- Joins two nuts on a Tr8 × 2 screw to a stage's table, without lash.
- Datum: screw axis; x 0 at the clamp screw; z up.
- Table pocket: 36.6 wide, roof z 3; middle channel 15 wide, roof z 7; ends at x 32. M4 screws from above at (±18.5, ±14).
- Rail below: z −11.
- Drive nut: flange seats at x −38, with M3 at y ±10.5; barrel 10.6 × 15, centred by the screw.
- Preload nut: 13 round, x −7 to 7, barrel to x −13; flat lug at y 14.5. It slides at least one lead, then an M4 at z −2 clamps it from +y.
- Spring: 10.6 outside, 8.6 inside, from x 7 to 21, 18 N toward −x.
- Thrust: 480 N in a stall.
- Vacuum, 120 °C bake. 150 a year.

The pocket leaves little height, so the housing is a flat block, 62 × 36 × 11 mm, with a 14.4 mm ridge that covers the bore by 1.2 mm. It is milled and drilled from 6061-T6.

One 11 mm bore from the flange end takes the drive nut's barrel with 0.2 mm all round, so the screw centres the nut. The bore stops at x 21. The hole beyond is 9 mm, which passes the screw and leaves a ledge for the spring.

A window 27 mm long, open above and below, lets the preload nut drop in and slide. Its back wall, 3.5 mm thick, takes the lug. The slot in it is 7 × 4.5 mm and gives the M4 3 mm of movement, more than the 2 mm lead, so there is always a place within the slot where the nut meshes with the screw.

Four M4 at about 2.5 kN each hold the housing to the table by friction: 4 × 2,500 × 0.12 = 1.2 kN against 480 N.

The part in FreeCAD (millimetres):

```python
"""Nut housing."""

import FreeCAD as App
import Part
from FreeCAD import Vector

PITCH = {2: 0.4, 3: 0.5, 4: 0.7, 5: 0.8}  # ISO metric coarse
TAP_DRILL = {2: 1.6, 3: 2.5, 4: 3.3}
CLEAR = {2: 2.4, 3: 3.4, 4: 4.5}
LEAD_IN = 0.3  # chamfer of bores, spigots and shaft ends
RUN_OUT = 3.5  # pitches that a blind hole is drilled past its thread
CORNER_R = 3.5  # inside corners of pockets
TABLE_L = 88
HOUSING_SCREWS = [(s * 18.5, t * 14) for s in (-1, 1) for t in (-1, 1)]
FLANGE_T = 6
FLANGE_SCREW_Y = 10.5
NUT_BORE_D = 11
HOUSING_X = (FLANGE_T - TABLE_L / 2, 24)
HOUSING_W, HOUSING_SEAT, HOUSING_UNDER, RIDGE_W, RIDGE_TOP, HOUSING_TAP_H = 36, 3, -8, 14.4, 6.7, 8.5
BLOCK_L = 14
LUG_Y = 14.5
CLAMP_Z = -2
CLAMP_SLOT_L = 7
WINDOW_X, WINDOW_Y = (-15, 12), (-9, LUG_Y)  # in the housing, for the preload nut
SPRING_X, SPRING_SEAT_D = (BLOCK_L / 2, HOUSING_X[1] - 3), 9
DOWN = Vector(0, 0, -1)


def face_at(x, y, z, way):
    """A place whose z runs along the stage (way 1 or -1) and whose y is up."""
    turn = App.Rotation(Vector(0, way, 0), Vector(0, 0, 1), Vector(way, 0, 0), "ZXY")
    return App.Placement(Vector(x, y, z), turn)


def span(xs, ys, zs):
    """A box between two x, two y and two z."""
    return Part.makeBox(xs[1] - xs[0], ys[1] - ys[0], zs[1] - zs[0], Vector(xs[0], ys[0], zs[0]))


def tapped(d, depth, drilled=None):
    """The room of a tapped hole under z = 0: the thread, then the tap drill's run-out."""
    thread = Part.makeCylinder(d / 2, depth, Vector(0, 0, 0), DOWN)
    drill = Part.makeCylinder(TAP_DRILL[d] / 2, drilled or depth + RUN_OUT * PITCH[d], Vector(0, 0, 0), DOWN)
    return thread.fuse(drill).removeSplitter()


def bore(d, depth):
    """The room of a bore under z = 0, with its lead-in."""
    hole = Part.makeCylinder(d / 2, depth, Vector(0, 0, 0), DOWN)
    lead_in = Part.makeCone(d / 2 + LEAD_IN, d / 2, LEAD_IN, Vector(0, 0, 0), DOWN)
    return hole.fuse(lead_in).removeSplitter()


length = HOUSING_X[1] - HOUSING_X[0]
body = span(HOUSING_X, (-HOUSING_W / 2, HOUSING_W / 2), (HOUSING_UNDER, HOUSING_SEAT))
ridge = span(HOUSING_X, (-RIDGE_W / 2, RIDGE_W / 2), (HOUSING_UNDER, RIDGE_TOP))
housing = body.fuse(ridge).removeSplitter()

for x, y in HOUSING_SCREWS:
    housing = housing.cut(Part.makeCylinder(4 / 2, 2 * HOUSING_W, Vector(x, y, -HOUSING_W)))

window = span(WINDOW_X, WINDOW_Y, (-HOUSING_W, HOUSING_W))
corners = [e for e in window.Edges if e.BoundBox.ZLength > HOUSING_W]
housing = housing.cut(window.makeFillet(CORNER_R, corners))

end = face_at(HOUSING_X[0], 0, 0, -1)
nut_bore = bore(NUT_BORE_D, SPRING_X[1] - HOUSING_X[0])
housing = housing.cut(nut_bore.transformed(end.toMatrix()))
housing = housing.cut(
    Part.makeCylinder(SPRING_SEAT_D / 2, length, Vector(HOUSING_X[0], 0, 0), Vector(1, 0, 0))
)
for y in (-FLANGE_SCREW_Y, FLANGE_SCREW_Y):
    place = face_at(HOUSING_X[0], y, 0, -1)
    housing = housing.cut(tapped(3, HOUSING_TAP_H).transformed(place.toMatrix()))

r = CLEAR[4] / 2
c = CLAMP_SLOT_L / 2 - r
low, high = CLAMP_Z - r, CLAMP_Z + r
slot = Part.Wire([
    Part.LineSegment(Vector(-c, 0, low), Vector(c, 0, low)).toShape(),
    Part.Arc(Vector(c, 0, low), Vector(c + r, 0, CLAMP_Z), Vector(c, 0, high)).toShape(),
    Part.LineSegment(Vector(c, 0, high), Vector(-c, 0, high)).toShape(),
    Part.Arc(Vector(-c, 0, high), Vector(-c - r, 0, CLAMP_Z), Vector(-c, 0, low)).toShape(),
])
housing = housing.cut(Part.Face(slot).extrude(Vector(0, HOUSING_W / 2, 0)))

result = housing.removeSplitter()
Part.show(result)
```
